Base of a robot track's carriage; 60 a year. Datum: x from the arm's axis, y from the track's middle line toward the rear.

- Six guide blocks, 100 wide, at x = -355, -125, 105, y = ±370; M10 at ±31, ±41. Rear blocks need a 6 mm side shoulder. Room above blocks: 29 mm.
- Arm disc Ø320 at (0, -60): eight M12 on Ø210, dowels at x = ±135. Load 9.8 kN and 2.2 kN m.
- Drive plate 228 x 146, gear axis at (-20, 255.8), sliding in y: M10 at ±101, ±50; gear Ø83 passes. Its adjuster: M8 at (-80, 163.8), (40, 163.8).
- Post at (135, 275): M8 at ±25, ±45; leads pass.
- Nine lines pass up through it near (-15, 127); largest plug Ø50.
- Oiler: M12 at (-170, 265.4).
- Underneath: M6 for brackets, oil distributor and clips; M8 earth.
- Ends: buffer pads, M5 at y = ±356, ±406.

One flat plate keeps guides, drive and arm in fixed relation without welds. It is laser-cut from stress-relieved S355, 600 x 850 x 25, then drilled, and its seats are milled. The Ø10 dowel holes are reamed through disc and plate once these are screwed together.

Under load and tipping moment together, the section through the arm's axis sees 3,045 N m/48,200 mm³ = 63 MPa over its full width, less than a fifth of yield.

The front and rear edges are milled 6 mm deep underneath. The rear step is the blocks' shoulder; the front one has 1 mm of play, so those blocks find their own place. The plate's top then lies 19 mm above the blocks.

Disc and drive sit in recesses 3 mm deep. The drive's recess guides it sideways and leaves room to slide. Block screws are sunk 13.5 mm, so their heads lie below the recess floors.

A 198 x 52 slot passes the largest plug with 2 mm to spare. Its front edge stays 2 mm clear of the arm's recess; with the same rear edge, a slot 56 wide would run into the recess, which would leave 51 mm of its rim sharp. Sharp rims on this slot and on the post's Ø32 hole would cut into the lines, so both are broken by 0.3 mm, above and below. The M6 and M8 threads underneath are blind, which keeps dirt from above out of them.

The model, in FreeCAD:

```python
"""Carriage plate."""

import math
import FreeCAD as App
import Part
from FreeCAD import Vector

BEAM_W = 80
BEAM_H = 140
BEAM_Y, BEAM_Z = 360, 50
BEAM_IN = BEAM_Y - BEAM_W / 2
BEAM_TOP = BEAM_Z + BEAM_H
RAIL_Y = 370
SEAT_H = 15
RAIL_Z = BEAM_TOP + SEAT_H
BLOCK_W = 100
BLOCK_H = 48
BLOCK_HOLES = [(x, y) for x in (-31, 31) for y in (-41, 41)]
GEAR_MODULE = 3
TOOTH_PITCH = 10
RACK_SIDE = 29
RACK_Y = BEAM_IN
PITCH_Y = RACK_Y - RACK_SIDE + GEAR_MODULE
PINION_TEETH = 24
FELT_TEETH = 18
PINION_R, FELT_R = (n * TOOTH_PITCH / math.tau for n in (PINION_TEETH, FELT_TEETH))
PLATE_LEFT, PLATE_RIGHT, PLATE_W, PLATE_T = -425, 175, 850, 25
BLOCK_SHOULDER, BLOCK_SEAT_Y = 6, RAIL_Y - BLOCK_W / 2  # as size 35 blocks ask
RECESS, BLOCK_SINK = 3, 13.5  # milled seats for adapter and drive; the heads of the blocks' screws lie under them
PLATE_Z = RAIL_Z + BLOCK_H - BLOCK_SHOULDER
DECK = PLATE_Z + PLATE_T
BLOCK_XS = (-355, -125, 105)
TOOLING_HOLES = [(-390, -290), (140, -290), (155, 100), (-240, 295)]
BLIND_THREAD = 14  # from below and from the ends
BUFFER_Z = 255
STOP_PAD_Y = 381
STOP_PAD_SCREWS = [(s * 25, DECK - (PLATE_T - BLOCK_SHOULDER) / 2 - BUFFER_Z) for s in (-1, 1)]
DRIVE_X = -20
DRIVE_Y = PITCH_Y - PINION_R
DRIVE_W = 228
DRIVE_FRONT = -74
DRIVE_REAR = 72
DRIVE_OPENING = 100
DRIVE_PLAY = 0.1  # between the sides of its seat, which guide it; its four bolts take the thrust by friction
DRIVE_BOLTS = [(x, y) for x in (-101, 101) for y in (-50, 50)]
ADJUSTER_SIDE = 20
ADJUSTER_GAP = 8
ADJUSTER_SCREW_X = 60
ADJUSTER_Y = DRIVE_Y + DRIVE_FRONT - ADJUSTER_GAP - ADJUSTER_SIDE / 2
FELT_X = -170
FELT_Y = PITCH_Y - FELT_R
FELT_AXLE_D = 12
DISTRIBUTOR = (-270, 30)
DISTRIBUTOR_SCREW_X = 42
CLIPS = [(-345, -170, 0), (-220, -170, 0), (-70, -170, 90), (-70, 80, -90), (-60, 191, -90), (-180, 140, 0)]  # x, y and turn of the clips under the plate
CLIP_SCREW = 17
SWITCH_Y = 264
SWITCH_X = -370
SWITCH_SCREWS = [(-35, -35), (35, -35)]
CHAIN_Y = 65
CHAIN_PAD = 58
TOW_X = 85
TOW_SCREWS = [(15, 35), (60, 35)]
CABLE_Y, CABLE_SLOT = 127, (-15, 129, 198, 52)  # middle (x, y), length, width; the largest plug passes, and the arm's seat stays 2 clear
EDGE_BREAK = 0.3  # on the rims that lines pass
LINES = {
    "camera": (8, (11, 101), (60, CABLE_Y), -98),
    "arm signals": (12, (-11, 101), (46, CABLE_Y), -78),
    "signals": (8, (11, 86), (60, CABLE_Y + 18), -43),
    "encoder": (8, (-11, 86), (46, CABLE_Y + 18), -26),
    "feeder": (10, (11, 71), (30, CABLE_Y), -134),
    "gas": (8, (-11, 71), (12, CABLE_Y), -116),
    "motor": (14, (11, 52), (28, CABLE_Y + 18), -220),
    "welding": (16, (-11, 52), (-28, CABLE_Y), -198),
    "arm power": (22, (9, 26), (-85, CABLE_Y), -245),
    "earth": (14, (-13, 26), (-135, CABLE_Y), -176),
}
EARTH_LUG_L = 22
CARRIAGE_EARTH = (LINES["earth"][2][0], CABLE_Y - EARTH_LUG_L)
POST = (135, 275)
POST_BOLTS = [(x, y) for x in (-25, 25) for y in (-45, 45)]
POST_WAY = 32
ARM_Y = -60
ADAPTER_D = 320
ADAPTER_PCD = 210
ARM_DOWEL_X = 135
CLEAR = {4: 4.5, 5: 5.5, 6: 6.6, 8: 9, 10: 11, 12: 13.5, 16: 17.5, 20: 22}
TAP_DRILL = {5: 4.2, 6: 5, 8: 6.8, 12: 10.2, 16: 14}
CHIP_ROOM = 4
SINK = {10: (17.5, 11), 12: (20, 13)}  # counterbores: across, deep
X = Vector(1, 0, 0)
Z = Vector(0, 0, 1)


def circle_of(pcd, count=4, first=45):
    return [(pcd / 2 * math.cos(a), pcd / 2 * math.sin(a)) for a in (math.radians(first + 360 * k / count) for k in range(count))]


def block(x, y, z):
    """A box between three pairs of coordinates."""
    return Part.makeBox(x[1] - x[0], y[1] - y[0], z[1] - z[0], Vector(x[0], y[0], z[0]))


def rounded_block(middle, length, width, z, r):
    """A box around middle (x, y) with its upright edges rounded."""
    x, y = middle
    box = block((x - length / 2, x + length / 2), (y - width / 2, y + width / 2), z)
    return box.makeFillet(r, [e for e in box.Edges if e.BoundBox.ZLength > (z[1] - z[0]) / 2])


def boss(points, way, d, length):
    """A cylinder from each point along way."""
    return [Part.makeCylinder(d / 2, length, Vector(*p), way) for p in points]


def drill(part, points, way, d, depth):
    return part.cut(boss(points, way, d, depth))


def tap_blind(part, points, way, d, depth):
    part = drill(part, points, way, d, depth)
    return drill(part, points, way, TAP_DRILL[d], depth + CHIP_ROOM)


BLOCK_SCREWS = [(x + u, y + v) for y in (RAIL_Y, -RAIL_Y) for x in BLOCK_XS for u, v in BLOCK_HOLES]
ADAPTER_SCREWS = circle_of(ADAPTER_PCD, 8, 22.5)
ARM_DOWELS = [(-ARM_DOWEL_X, 0), (ARM_DOWEL_X, 0)]
BRACKET_SCREWS = [(TOW_X + x, CHAIN_Y + CHAIN_PAD + y) for x, y in TOW_SCREWS] + [(SWITCH_X + x, SWITCH_Y + y) for x, y in SWITCH_SCREWS]
DISTRIBUTOR_SCREWS = [(DISTRIBUTOR[0] + s * DISTRIBUTOR_SCREW_X, DISTRIBUTOR[1]) for s in (-1, 1)]
ADJUSTER_SCREWS = [(DRIVE_X + s * ADJUSTER_SCREW_X, ADJUSTER_Y) for s in (-1, 1)]
CLIP_SCREWS = [(x + CLIP_SCREW * math.cos(math.radians(angle)), y + CLIP_SCREW * math.sin(math.radians(angle))) for x, y, angle in CLIPS]
PLATE_ENDS = [(PLATE_LEFT, -X), (PLATE_RIGHT, X)]
END_THREADS = [(s * STOP_PAD_Y + y, BUFFER_Z + z - PLATE_Z) for s in (-1, 1) for y, z in STOP_PAD_SCREWS]
POST_SCREWS = [(POST[0] + x, POST[1] + y) for x, y in POST_BOLTS]


def deck_seats():
    floor = PLATE_T - RECESS
    adapter = Part.makeCylinder(ADAPTER_D / 2 + 1, RECESS, Vector(0, ARM_Y, floor))
    drive = rounded_block(
        (DRIVE_X, DRIVE_Y + (DRIVE_FRONT + DRIVE_REAR) / 2),
        DRIVE_W + DRIVE_PLAY,
        DRIVE_REAR - DRIVE_FRONT + 2 * ADJUSTER_GAP,
        (floor, PLATE_T),
        9,
    )
    return [adapter, drive]


def carriage_blank():
    part = rounded_block(((PLATE_LEFT + PLATE_RIGHT) / 2, 0), PLATE_RIGHT - PLATE_LEFT, PLATE_W, (0, PLATE_T), 5)
    part = drill(part, [POST], Z, POST_WAY, PLATE_T)
    part = part.cut(rounded_block(CABLE_SLOT[:2], *CABLE_SLOT[2:], (0, PLATE_T), 12))
    level = [face for face in part.Faces if face.BoundBox.ZLength < 0.1]
    rims = [wire for face in level for wire in face.Wires if not wire.isSame(face.OuterWire)]  # of slot and post's hole, above and below
    part = part.makeChamfer(EDGE_BREAK, [edge for rim in rims for edge in rim.Edges])
    return drill(part, [(DRIVE_X, DRIVE_Y)], Z, DRIVE_OPENING, PLATE_T)


part = carriage_blank()
for ys in ((BLOCK_SEAT_Y, PLATE_W / 2), (-PLATE_W / 2, 1 - BLOCK_SEAT_Y)):  # the rear blocks bear on the shoulder, the front ones find their place
    part = part.cut(block((PLATE_LEFT, PLATE_RIGHT), ys, (0, BLOCK_SHOULDER)))
part = part.cut(deck_seats())
part = drill(part, BLOCK_SCREWS, Z, CLEAR[10], PLATE_T)
part = drill(part, [(x, y, PLATE_T) for x, y in BLOCK_SCREWS], -Z, SINK[10][0], BLOCK_SINK)
part = drill(part, [(x, ARM_Y + y) for x, y in ADAPTER_SCREWS], Z, 12, PLATE_T)
part = drill(part, [(x, ARM_Y + y) for x, y in ARM_DOWELS], Z, 10, PLATE_T)
part = drill(part, [(DRIVE_X + x, DRIVE_Y + y) for x, y in DRIVE_BOLTS], Z, 10, PLATE_T)
part = drill(part, ADJUSTER_SCREWS + POST_SCREWS, Z, 8, PLATE_T)
part = drill(part, TOOLING_HOLES, Z, CLEAR[6], PLATE_T)
part = tap_blind(part, BRACKET_SCREWS + DISTRIBUTOR_SCREWS + CLIP_SCREWS, Z, 6, BLIND_THREAD)
part = tap_blind(part, [CARRIAGE_EARTH], Z, 8, BLIND_THREAD)  # on a spot left bare
part = drill(part, [(FELT_X, FELT_Y)], Z, FELT_AXLE_D, PLATE_T)
for x, out in PLATE_ENDS:
    part = tap_blind(part, [(x, y, z) for y, z in END_THREADS], -out, 5, BLIND_THREAD)

result = part.removeSplitter()
Part.show(result)
```
